Design the fixed, hollow axle on which a crawler's camera head turns endlessly; 150 a year. Distances run forward from its seat face.

Seat: clamps grip a 62 mm rim, 2.5 mm high, and reach in to 55.2 mm; the seat is 42 mm wide. A 4 mm dowel stands 4.5 mm out at x 15, y 0. A 10 mm plug, 6 mm deep, sits at x -8.5, y 16, inside a 12 x 1 O-ring.

On the axle: a bonded seal sleeve, 27.5 mm bore, at 21 to 29; bearings of 25 mm bore at 30 to 37 and 46 to 53; a slipping ring of 20 mm bore and 8 wide at 54.5, under a gear that ends at 64, then a circlip. Inside: a 12.5 mm slip ring from 41 to 66, wired to the plug.

The head with instrument weighs 2.5 kg and slips at 0.8 N m. Depth 50 m. The head needs a leak test port.

Stress is small here: water on the 28 mm seal circle pushes with 0.5 × 616 = 308 N. What matters is that sleeve, bearings and gear run true to each other. So the piece is turned from 6061, with all running diameters in one chucking.

The diameters step down from the seat: 55, 27.5, 25 and 20 mm, so each part slides on from the front. A groove after 64 mm holds the circlip. The bore is 12.6 mm for the slip ring and leaves 3.7 mm of wall under the 20 mm land. Behind it a 9 mm bore carries the leads.

The plug sits off centre, so a cross hole at 13 mm joins its pocket to the bore. Its M8 mouth on the outside gives the fitter a way to the leads, serves as the leak test port, and closes with a screw in thread sealant, since a plain thread would let the water in. The seat is cut to 42 mm wide, with a 4.1 mm hole over the dowel.

The part in FreeCAD (millimetres):

```python
"""Pan spindle. The leads run from the plug in its seat face through a cross hole, which is also the head's test port, to the slip ring."""

import math
import FreeCAD as App
import Part
from FreeCAD import Vector

HULL_END_X = 21
FINE_W = 1.5
FINE_D = 0.8
SEAT_D = 55
SEAT_LIP_D = 62
SEAT_LIP = 2.5
SEAT_PIN_X = 15
LOCATOR_L, LOCATOR_DEPTH, LOCATOR_HOLE = 10, 5.5, 4.1  # the 4 mm dowel's length, its depth in the part behind the seat, and the hole that slips over it
CONTACT = (-8.5, 16)
CONTACT_D = 10
PLUG_BODY = 6
LEAD_IN = 0.8
PAN_SEAL_Z = 22
PAN_BEARINGS = (30, 46)
PAN_FLOOR = 53
PAN_GEAR_END = 64
PAN_CLUTCH = (20, 21, 8)
CONTACT_ANGLE, TEST_PORT_Z, PAN_TRACK = math.degrees(math.atan2(CONTACT[1], CONTACT[0])), 13, 27.5
UP = Vector(0, 0, 1)


def polar(r, angle):
    return r * math.cos(math.radians(angle)), r * math.sin(math.radians(angle))


def turn(profile):
    """Revolves (radius, z) corners about the z axis."""
    points = [Vector(r, 0, z) for r, z in profile]
    face = Part.Face(Part.makePolygon(points + points[:1]))
    return face.revolve(Vector(0, 0, 0), UP, 360)


def drill(at, way, d, depth, point=False, angle=140):
    """Drilled holes; a blind one ends in the drill's point."""
    cutter = Part.makeCylinder(d / 2, depth, at, way)
    if point:
        tip = d * round(0.5 / math.tan(math.radians(angle / 2)), 2)
        cutter = cutter.fuse(Part.makeCone(d / 2, 0, tip, at + way * depth, way))
    return cutter


def sink(at, way, d):
    """A 90 degree countersink or lead-in, d across at the face."""
    return Part.makeCone(d / 2, 0, d / 2, at, way)


def ring_groove(at, bore, width, depth):
    """A face groove whose inner wall backs the O-ring against the water."""
    return Part.makeCylinder(bore / 2 + width, depth, at).cut(Part.makeCylinder(bore / 2, depth, at))


first, land, inward = PAN_BEARINGS[0], PAN_CLUTCH[0] / 2, Vector(*polar(-1, CONTACT_ANGLE), 0)
spindle = turn([
    (0, 0), (SEAT_LIP_D / 2, 0), (SEAT_LIP_D / 2, SEAT_LIP), (SEAT_D / 2, SEAT_LIP), (SEAT_D / 2, PAN_SEAL_Z - 1.5), (SEAT_D / 2 - 0.5, PAN_SEAL_Z - 1), (PAN_TRACK / 2, PAN_SEAL_Z - 1),
    (PAN_TRACK / 2, first - 0.6), (PAN_TRACK / 2 - 0.3, first), (12.5, first), (12.5, PAN_FLOOR - 0.6), (12.2, PAN_FLOOR - 0.1), (land, PAN_FLOOR - 0.1), (land, PAN_GEAR_END), (9.5, PAN_GEAR_END),
    (9.5, PAN_GEAR_END + 1.3), (land, PAN_GEAR_END + 1.3), (land, 66.6), (9.6, 67), (6.3, 67), (6.3, 41), (4.5, 41), (4.5, 9), (0, 7.4),
])
spindle = spindle.common(Part.makeBox(2 * HULL_END_X, 80, 200, Vector(-HULL_END_X, -40, -100)))

contact = Vector(*CONTACT, 0)
spindle = spindle.cut(drill(contact, UP, 7, TEST_PORT_Z + 1, point=True))
spindle = spindle.cut(Part.makeCylinder((CONTACT_D + 0.1) / 2, PLUG_BODY, contact))
# For the O-ring that closes round the camera seat's contacts.
spindle = spindle.cut(ring_groove(contact, CONTACT_D + 2, FINE_W, FINE_D))

port = Vector(*polar(SEAT_D / 2, CONTACT_ANGLE), TEST_PORT_Z)
spindle = spindle.cut(drill(port, inward, 6.75, SEAT_D / 2 - 1))
spindle = spindle.cut(drill(port, inward, 8, 8.5))

# Goes over the free end of a locating dowel.
pin = Vector(SEAT_PIN_X, 0, 0)
spindle = spindle.cut(drill(pin, UP, LOCATOR_HOLE, LOCATOR_L - LOCATOR_DEPTH + 0.5, point=True))
spindle = spindle.cut(sink(pin, UP, LOCATOR_HOLE + LEAD_IN))

result = spindle.removeSplitter()
Part.show(result)
```
